- A small coloured badge in one cell of a server bezel's grille; a key is stored behind it. Air should still pass.
- Datum: the cell's centre; x along the bezel, y toward the nearer rail, z back, z 0 at the bezel's front.
- Cell: hexagon with corners on the x axis, 39.9 mm across flats at the front, cut off by the rail at y 13.75. Web fronts lie at z 4, and slope back beyond y 4.
- Carrier behind: front face z 16, 2.5 mm holes at (±19, 0), 2 mm thick; screws 2.2 × 7 mm from the rear.
- Key: 6.5 mm across, 23 long, along x, axis at z 14.75. It needs support from the front and must not roll. The last 3 mm at −x have a flat, 0.8 deep, facing forward.
- Key's grip: 10 mm across within x ±7, with a tab reaching to y −9.3.
- Hands may push on the badge.
- 100,000 a year, UL 94 V-0.

The badge is an open hexagonal frame, so air passes through its middle. It is moulded in blue PC-ABS V0, and the colour is in the plastic.

- The body is 38.8 mm across flats and fits the cell with about 0.5 mm a side. It ends at y 13.6, short of the rail, and is open on that side.
- A lip in front, 43.6 mm across flats, stands 0.2 mm off the webs. A push lands there and not on the screws.
- The inside narrows toward the rear at 16 degrees, like a funnel, and the walls are 1.4 mm, hollow from behind.
- Two cored bosses at x ±19 reach back to the carrier.
- Two ledges at z 11.5, from x ±9 outward, support the key beyond its grip. A pad 0.8 mm high on one of them meets the key's flat and stops it rolling.

The model, in OpenSCAD:

```openscad
// Hex badge.

$fn = 96;

DRAFT = 1;
PLAY = 0.1;
GAP = 0.2;
WEB_FRONT = 4;
WEB_REAR = 16;
PILOT = 1.6;
BOSS_D = 4.4;
LEAD = 0.6;
HEX_TOP = 13.5;
HEX_OPEN = 12;
RING = 19.3;
RING_REAR = 11.5;
RING_SCREWS = [[-19, 0], [19, 0]];
RING_FRONT = 2.5;
RING_BEVEL = 16;
RING_WALL = 1.4;
LIP = 21.8;
LIP_Z = WEB_FRONT - GAP;
LEDGE_X = 9;
LEDGE_W = 4.5;
LEDGE_T = 2.2;
KEY_L = 23;
KEY_FLAT = 0.8;
eps = 0.01;

// Stands children on z0, pointing towards z1.
module toward(z0, z1) {
    translate([0, 0, z0])
        mirror([0, 0, z1 < z0 ? 1 : 0])
            children();
}

// A drafted rib, pad or pocket from x0 to x1, centred on y.
module block(x0, x1, y, width, z0, z1) {
    h = abs(z1 - z0);
    length = x1 - x0;
    narrowing = 2 * h * tan(DRAFT);
    translate([(x0 + x1) / 2, y, 0])
        toward(z0, z1)
            linear_extrude(height = h, scale = [1 - narrowing / length, 1 - narrowing / width])
                square([length, width], center = true);
}

// A round boss, pin or cored hole, d across at z1 and wider at z0.
module post(d, z0, z1, draft = DRAFT / 2) {
    h = abs(z1 - z0);
    toward(z0, z1)
        cylinder(h = h, r1 = d / 2 + h * tan(draft), r2 = d / 2);
}

// A hexagon that is cut off, or drawn out, on the rail's side.
// It narrows from z0 to z1; over0 and over1 lengthen it past these ends.
module cell(size, top, radius, z0, z1, draft = DRAFT, over0 = 0, over1 = 0) {
    h = abs(z1 - z0);
    // centres of the corner fillets
    s = size - radius;
    t = top - radius;
    tip = s / cos(30);
    slant = tan(30);
    corners = [[tip - s * slant, -s], [tip, 0], [tip - t * slant, t]];
    hull()
        for (side = [-1, 1], c = corners)
            translate([side * c[0], c[1], 0])
                toward(z0, z1)
                    translate([0, 0, -over0])
                        cylinder(
                            h = h + over0 + over1,
                            r1 = radius + over0 * tan(draft),
                            r2 = radius - (h + over1) * tan(draft)
                        );
}

module ring_funnel(wall = 0) {
    wide = HEX_OPEN + wall + (RING_REAR - RING_FRONT) * tan(RING_BEVEL);
    cell(wide, RING, 3 + wall, RING_FRONT, RING_REAR, RING_BEVEL, over0 = 2 * eps, over1 = 2 * eps);
}

module ring_channel() {
    difference() {
        cell(RING - RING_WALL, HEX_TOP - RING_WALL, 0.6, RING_REAR, RING_FRONT + RING_WALL, over0 = eps);
        ring_funnel(RING_WALL);
    }
}

module at_screws() {
    for (p = RING_SCREWS)
        translate([p[0], p[1], 0])
            children();
}

module ledge() {
    intersection() {
        block(LEDGE_X, RING, 0, LEDGE_W, RING_REAR, RING_REAR - LEDGE_T);
        ring_funnel(RING_WALL / 2);
    }
}

module ring() {
    difference() {
        union() {
            difference() {
                union() {
                    cell(RING + PLAY, HEX_TOP + PLAY, 1.5, LIP_Z, RING_REAR);
                    // a push from the front lands this lip on the webs
                    cell(LIP, HEX_TOP + PLAY, 1.5, LIP_Z, RING_FRONT);
                }
                ring_channel();
                ring_funnel();
            }
            at_screws() post(BOSS_D, RING_FRONT + RING_WALL - eps, WEB_REAR);
        }
        at_screws() post(PILOT, WEB_REAR + eps, RING_FRONT + RING_WALL);
    }

    // the key lies on these ledges
    ledge();
    rotate([0, 0, 180]) ledge();

    // its flat lies on this pad, so that it can't roll
    block(-KEY_L / 2, GAP - LEDGE_X - LEAD, 0, LEDGE_W - GAP, RING_REAR - eps, RING_REAR + KEY_FLAT);
}

ring();
```
